The camera under our toy quadcopter needs a bezel round its lens. It should look like bright metal, so the camera is noticed in shop pictures, and it should keep the lens barrel centred in the case.

Datum: the lens axis, with zero at the case's flat front face and plus pointing forward. The case is black ABS in two halves that meet in a vertical plane through the axis. Together they leave a 9.2 mm hole, open for 2 mm behind the face. The barrel is 7 mm across and ends at -0.2 mm. The front glass is 3.8 mm across and stands out to +0.5 mm; don't shade its view. A cable leaves the case just above, so keep within 7 mm of the axis.

The case must still open for repair. It will get grass, dust and fingers. One per craft, 100,000 a year.

It carries almost no load, so appearance and position decide it. I mould it in ABS, which takes silver paint well and glues to the ABS case. The glue goes on one half only; otherwise the ring would lock the case shut. The camera module still stays caught in that half, between the ring and a rib close behind it. To change the module, the ring must be prised off first, so I use a contact glue and not a solvent cement.

The flange is 13 mm across and 1.6 mm thick, which leaves 0.5 mm to the cable's limit. Its outer edge is bevelled.

Behind it a 9 mm spigot reaches 2 mm into the 9.2 mm hole, with a small taper to start it. Inside the spigot a 7.2 mm bore fits round the barrel and centres it with 0.1 mm a side. A lip in front of the barrel narrows to 4.2 mm, so the 3.8 mm glass passes through and grass and grit are kept out; fine dust can still enter the 0.2 mm gap round the glass. The back of the lip lies at 0, which leaves a gap of 0.2 mm to the barrel. With no gap, a barrel that stands slightly forward would hold the flange off the case.

From +0.5 mm, level with the glass, the opening flares to 7.8 mm at the front, about 59° from the axis, to keep the ring out of the picture. The whole glass sees out to 60° even if the barrel sits 0.1 mm off centre. A flare that started at +0.7 mm would leave a lip that cuts the view from the edge of the glass at 45°, and at 27° with the barrel off centre. The flange also stands 1.1 mm ahead of the glass and takes knocks first.

The model, in CadQuery:

```python
"""Lens ring."""

import cadquery as cq

PLAY = 0.2
RING_D, RING_T, RING_SPIGOT, BARREL_D = 13, 1.6, 9, 7

# the flare starts level with the glass, and the lip clears the barrel by 0.2
ring = (
    cq.Workplane("XZ")
    .polyline([
        (2.1, 0.5), (3.9, RING_T), (RING_D / 2 - 0.9, RING_T), (RING_D / 2, 0.8), (RING_D / 2, 0),
        (RING_SPIGOT / 2, 0), (RING_SPIGOT / 2, -1.7), (RING_SPIGOT / 2 - 0.3, -2),
        ((BARREL_D + PLAY) / 2, -2), ((BARREL_D + PLAY) / 2, 0), (2.1, 0),
    ])
    .close()
    .revolve(360, (0, 0, 0), (0, 1, 0))
)

result = ring
```
